A small latch must swing freely for years between two sheet-steel ears on the handle of a garden tool. This part is its axle, and is fitted once, for good.

- Ears: 1.2 mm thick, 5.2 mm apart, 7.6 mm over their outsides.
- Holes: 3.1 mm in the first ear, 2.3 mm in the second, in line.
- Latch: 4.8 mm thick, hole 3.1 mm, swinging 190 degrees.
- Fixing it must not squeeze the ears onto the latch.
- Sideways load from a spring: 35 N at most.
- Both ends are felt by the fingers.
- Quantity: 30,000 a year.

The danger is in the closing blow: a plain pin would let it draw the ears together and jam the latch. So the body steps from 3 to 2.2 mm, and the shoulder, 6.4 mm under the head, lands on the inside of the second ear and holds the gap.

Soft C10C steel, cold-headed, upsets without cracking. The head is 4.7 mm across and 1.2 mm high with its rim eased. The thin tail is peened outside the second ear to a low dome, 3.4 mm across and 0.7 mm high, which is smooth to the fingers.

The load hardly matters: 35 N shared by two ears puts under 5 MPa of shear on the 2.2 mm tail.

The part in OpenSCAD (millimetres):

```openscad
// Hinge rivet. Its shoulder keeps the ears apart; the tail is peened to a dome.

$fn = 96;

BRACKET_T = 1.2;
BRACKET_GAP = 5.2;

// the hinge rivet
PIN_D = 3;
PIN_TAIL_D = 2.2;
PIN_HEAD_D = 4.7;
PIN_HEAD_H = 1.2;
PEEN_D = 3.4;
PEEN_H = 0.7;

BRACKET_W = BRACKET_GAP + 2 * BRACKET_T;
PIN_SHOULDER = BRACKET_W - BRACKET_T;
PIN_BODY = [
    [0, PIN_HEAD_H],
    [PIN_HEAD_D / 4, PIN_HEAD_H],
    [PIN_HEAD_D / 2, PIN_HEAD_H / 3],
    [PIN_HEAD_D / 2, 0],
    [PIN_D / 2, 0],
    [PIN_D / 2, -PIN_SHOULDER],
    [PIN_TAIL_D / 2, -PIN_SHOULDER]
];

peen_r = (pow(PEEN_D / 2, 2) + pow(PEEN_H, 2)) / (2 * PEEN_H);  // sphere radius of the dome
peen_a = asin(PEEN_D / 2 / peen_r);  // from the dome's tip to its rim
peen_steps = 16;

// The dome's arc, from just inside its rim to its tip
peen_arc = [
    for (i = [peen_steps - 1 : -1 : 0])
        let (a = peen_a * i / peen_steps)
        [peen_r * sin(a), -BRACKET_W - PEEN_H + peen_r * (1 - cos(a))]
];

module hinge_rivet() {
    rotate_extrude()
        polygon(concat(
            PIN_BODY,
            [[PIN_TAIL_D / 2, -BRACKET_W], [PEEN_D / 2, -BRACKET_W]],
            peen_arc
        ));
}

hinge_rivet();
```
